Design the wheel on which a small tracked robot rolls along the inside of its rubber track. Widths are from the middle of the track.

- The axle's centre is 52 mm above the track's inner face.
- The track has drive lugs along its middle, 24 mm wide and 16 mm high. They must pass the wheel freely.
- The arm's plates stand at ±45 mm.
- The wheel turns on two 6202 bearings (15 × 35 × 11) on a fixed 15 mm axle. Their outer faces are 18 mm from the middle, and collars of 20 mm diameter reach from there to the plates.
- The next wheel is 152 mm away.
- Load: about 135 N standing, 230 N on the front wheels, and about 1,100 N on the front wheels when their springs close fully.
- Water, salt and grit.
- Ten a robot, 600 a year.

The lugs split the wheel into two treads with a groove between them. The groove is 28 mm wide, 2 mm more than the lugs on each side, and 30 mm deep, so a lug never touches its floor. The radius is the given 52 mm, and 86 mm of width leaves 2 mm to each plate.

Solid treads would be heavy. Each side is hollowed out to leave a 3 mm rim on a 4 mm web, and the hollow also gives room for the collar. The hub is 44 mm across, with 4.5 mm of metal around each bearing.

The seats are 0.02 mm smaller than the bearings, which are pressed in against a shoulder. Between them a 17 mm bore clears the axle.

Both sides are alike, so the wheel is turned from aluminium bar in two similar set-ups, with no die to pay for. It is anodised against salt, with the seats masked to keep their size.

The part in FreeCAD (millimetres):

```python
"""Road wheel."""

import FreeCAD as App
import Part
from FreeCAD import Vector

EDGE = 0.5  # lead-in chamfer
WHEEL_R = 52
WHEEL_HALF, WHEEL_HUB_R, WHEEL_RIM = 43, 22, 3
GROOVE_HALF = 14
WHEEL_BEARING = (15, 35, 11)  # 6202-2RS, with C3 play for the press
WHEEL_BORE = 17
WHEEL_RELIEF = 28
WHEEL_PRESS = 0.02
COLLAR_L = 27
ARM_IN = 45


def section(profile):
    """A turned piece's half section (r, z), ready to revolve about z."""
    points = [Vector(r, 0, z) for r, z in profile]
    return Part.Face(Part.makePolygon(points + points[:1]))


def wheel_bore(radius, half, face):
    """A twin wheel's dish, bearing seat and relief (r, z), from the rim inward."""
    seat = (WHEEL_BEARING[1] - WHEEL_PRESS) / 2
    floor = face - WHEEL_BEARING[2]
    dish = radius - WHEEL_RIM
    return [
        (dish + EDGE, half),
        (dish, half - EDGE),
        (dish, face + 2),
        (dish - 2, face),
        (seat + EDGE, face),
        (seat, face - EDGE),
        (seat, floor),
        (WHEEL_RELIEF / 2, floor),
        (WHEEL_RELIEF / 2, floor - 1),
        (WHEEL_BORE / 2, floor - 1),
    ]


def twin_wheel(radius, hub, half, face):
    top = [
        *reversed(wheel_bore(radius, half, face)),
        (radius - 1.5, half),
        (radius, half - 1.5),
        (radius, GROOVE_HALF),
        (hub, GROOVE_HALF),
    ]
    profile = section(top + [(r, -z) for r, z in reversed(top)])
    return profile.revolve(Vector(0, 0, 0), Vector(0, 0, 1), 360)


# radius, hub radius, half width, the bearing's outer face
result = twin_wheel(WHEEL_R, WHEEL_HUB_R, WHEEL_HALF, ARM_IN - COLLAR_L)
Part.show(result)
```
